A camera and its transmitter, 19 mm wide, stand on this part in the nose of a model airplane, with up to 60 g of video gear at 3 g. It lies in a recess of the soft nose lid, 2 mm deep. Taking y from the wing's leading edge, that recess is 58.4 mm wide at y = -65, 51.4 at y = -96 and 28.4 at y = -123, and ends in a curve at y = -127.2. In the middle of its rear edge the lid's foam is left standing, flush with the top of the recess, as a rim round the opening for the camera's lead: 25.6 mm wide, forward to y = -83.8, with 4 mm corners.

Under it the lid is hollow over a width of 27 mm from y = -122 to -88, where a circuit board of 24 x 28 mm is taped to the part's lower face. The camera's lead comes up through the lid between y = -80 and -58, within 10 mm of the centre line. Two 10 x 2 mm magnets lie flush at x = ±20.5, y = -76, and a 2.9 mm tapping screw goes in at x = 17, y = -110. Yearly need: 10,000.

The gear needs a hard, flat face to be glued or taped to, and the lid below is soft. Plywood of 2 mm fills the recess flush. At 3 g the 60 g weigh 1.8 N, and across the 27 mm hollow that bends the plate by only 1.8 x 27 / 4 = 12 N mm, so strength doesn't set the thickness.

Laser cutting gives the curved outline and all openings in one pass. The outline follows the recess with 0.2 mm of room. A notch 26 mm wide and 19 mm deep in the rear edge fits round the lid's standing rim with 0.2 mm of room, and its 4 mm corners spare the wood a sharp notch. The lid closes the opening behind, so the lead's plug is passed through it.

The magnets sit in 10.3 mm holes, which leave 2.3 mm of wood beside the notch. The screw passes through a 3.1 mm hole.

The model, in CadQuery:

```python
"""Camera deck."""

import cadquery as cq

MAGNET_D = 10
DISCS = [(20.5, -76), (-20.5, -76)]
DECK_SIDE, DECK_FRONT, DECK_NOTCH = [(29, -65), (25.5, -96), (14, -123)], -127, (13, -84)
DECK_SCREW = (17, -110)
PLY = 2

(x0, y0), (x1, y1), (x2, y2) = DECK_SIDE

notch = (
    cq.Workplane("XY", origin=(0, y0, 0))
    .box(2 * DECK_NOTCH[0], 2 * (y0 - DECK_NOTCH[1]), PLY, centered=(True, True, False))
    .edges("|Z")
    .fillet(4)
)

result = (
    cq.Workplane("XY")
    .moveTo(-x0, y0)
    .lineTo(x0, y0)
    .threePointArc((x1, y1), (x2, y2))
    .threePointArc((0, DECK_FRONT), (-x2, y2))
    .threePointArc((-x1, y1), (-x0, y0))
    .close()
    .extrude(PLY)
    .cut(notch)
    .pushPoints(DISCS)
    .circle(MAGNET_D / 2 + 0.15)
    .cutBlind(PLY)
    .pushPoints([DECK_SCREW])
    .circle(1.55)
    .cutBlind(PLY)
)
```
